We need the push button in the top shell of a small toy aircraft. It passes a finger's push down to a switch on the board below.

Datum: centre of the switch stem's top face, x toward the tail, z up. The stem is 3.5 mm across, moves 0.25 mm and needs 3.4 N. The shell has a straight seven-sided opening, 0.25 mm larger all round than these corners: (-6.5, 0), (-4, ±5), (2, ±5), (6, ±2.5). Its guide ends below at z 5.7. The shell's skin is at about z 8.6 over the stem and rises 4.3° toward the tail.

The button goes in from below before the shell is closed and mustn't fall out afterwards. The shell must never hold the switch down. A knock shouldn't switch the aircraft off. 100,000 a year.

The button has to stay captive, move freely by 0.25 mm and rest only on the switch. I mould it in ABS.

Its body follows the opening with about 0.25 mm of play per side, so it can't turn. A flange 1.1 mm wider than the outline keeps it in. The flange's top is at z 5.2, 0.5 mm under the guide, so the shell can't press on the switch.

A central post, 2.2 mm at its tip, reaches down to z 0 and meets the stem. At 3.4 N it carries about 0.9 MPa. The rest is hollowed from below, which leaves a top about 1.5 mm thick, and 1.2 mm under the dish. The post as drawn is 2.4 mm thick where it meets the top, twice what is left there, so a sink mark will show in the dish. Before the tool is cut, the post must become a cross of two ribs, 2.2 mm across at the tip and 0.7 mm thick at the root; at 3.4 N that still carries less than 2 MPa.

The top is cut at 4.3° like the shell and lies at z 8.3, just under the skin, so a flat object doesn't press it. A shallow dish, 0.3 mm deep, lets a finger find it.

The part in build123d (millimetres):

```python
"""Power button, drawn in the aircraft's frame: the centre of the switch stem's top face is at (-35.5, 0, 65.8)."""

import functools
import math
from build123d import *

DRAFT = 0.7
BOARD_T = 0.8
BUTTON_X = -35.5
BUTTON_HEX = [(-6.5, 0), (-4, -5), (2, -5), (6, -2.5), (6, 2.5), (2, 5), (-4, 5)]
BUTTON_TOP_Z = 74.1
BUTTON_FLANGE_Z = (69.9, 71)  # 0.5 under its guide, so that the shell never holds the switch down
SWITCH_H = 9.5
FLIGHT_Z = 55.5


def slope(degrees):
    return math.tan(math.radians(degrees))


def inset(points, by):
    """The polygon with each side moved inward."""
    corners = [Vector(*p) for p in points]
    turn = math.copysign(1, sum(a.cross(b).Z for a, b in zip(corners, corners[1:] + corners[:1])))
    normals = [Vector(0, 0, turn).cross(b - a).normalized() for a, b in zip(corners, corners[1:] + corners[:1])]
    moved = [p + (m + n) * (by / (1 + m.dot(n))) for p, m, n in zip(corners, normals[-1:] + normals, normals)]
    return [(p.X, p.Y) for p in moved]


def level(points, z):
    return Wire.make_polygon([(x, y, z) for x, y in points])


def ruled(*wires):
    return Solid.make_loft(list(wires), ruled=True)


def rib(points, root, tip, draft=DRAFT):
    """A prism along z that has this outline at its tip and grows toward its root."""
    if not draft:
        return Solid.extrude(Face(level(points, root)), (0, 0, tip - root))
    return ruled(level(inset(points, -abs(tip - root) * slope(draft)), root), level(points, tip))


def turned(profile, x=0, y=0):
    """A solid of revolution about an upright axis, from (r, z) corners."""
    return Pos(x, y) * Solid.revolve(Face(Wire.make_polygon([(r, 0, z) for r, z in profile])), 360, Axis.Z)


def post(d, root, tip, x=0, y=0, draft=DRAFT):
    """A round boss or core pin along z, d across at its tip."""
    return turned([(0, root), (d / 2 + abs(tip - root) * slope(draft), root), (d / 2, tip), (0, tip)], x, y)


class Rib(BasePartObject):
    def __init__(self, points, root, tip, draft=DRAFT, mode=Mode.ADD):
        super().__init__(Part([rib(points, root, tip, draft)]), mode=mode)


class Post(BasePartObject):
    def __init__(self, d, root, tip, draft=DRAFT, mode=Mode.ADD):
        super().__init__(Part([post(d, root, tip, draft=draft)]), mode=mode)


class Turned(BasePartObject):
    def __init__(self, profile, mode=Mode.ADD):
        super().__init__(Part([turned(profile)]), mode=mode)


def button_outline(grow=0.0):
    return inset([(BUTTON_X + x, y) for x, y in BUTTON_HEX], -grow)


@functools.cache
def make_power_button():
    top = BUTTON_TOP_Z
    with BuildPart() as button:
        Rib(button_outline(-0.05), BUTTON_FLANGE_Z[1], 77)
        split(bisect_by=Plane((BUTTON_X, 0, top), z_dir=(-slope(4.3), 0, 1)), keep=Keep.BOTTOM)  # follows the crown
        Rib(button_outline(1.1), *BUTTON_FLANGE_Z)  # retaining flange
        Rib(button_outline(-1.2), BUTTON_FLANGE_Z[0], top - 1.5, mode=Mode.SUBTRACT)
        with Locations((BUTTON_X, 0)):
            Post(2.2, top - 1.4, FLIGHT_Z + BOARD_T + SWITCH_H, 1)
        with Locations(Pos(BUTTON_X, 0, top) * Rot(0, -4.3, 0)):
            Turned([(0, 1), (4, 1), (3, 0), (2, -0.3), (0, -0.3)], Mode.SUBTRACT)  # finger dish
    return button.part


result = make_power_button()
```
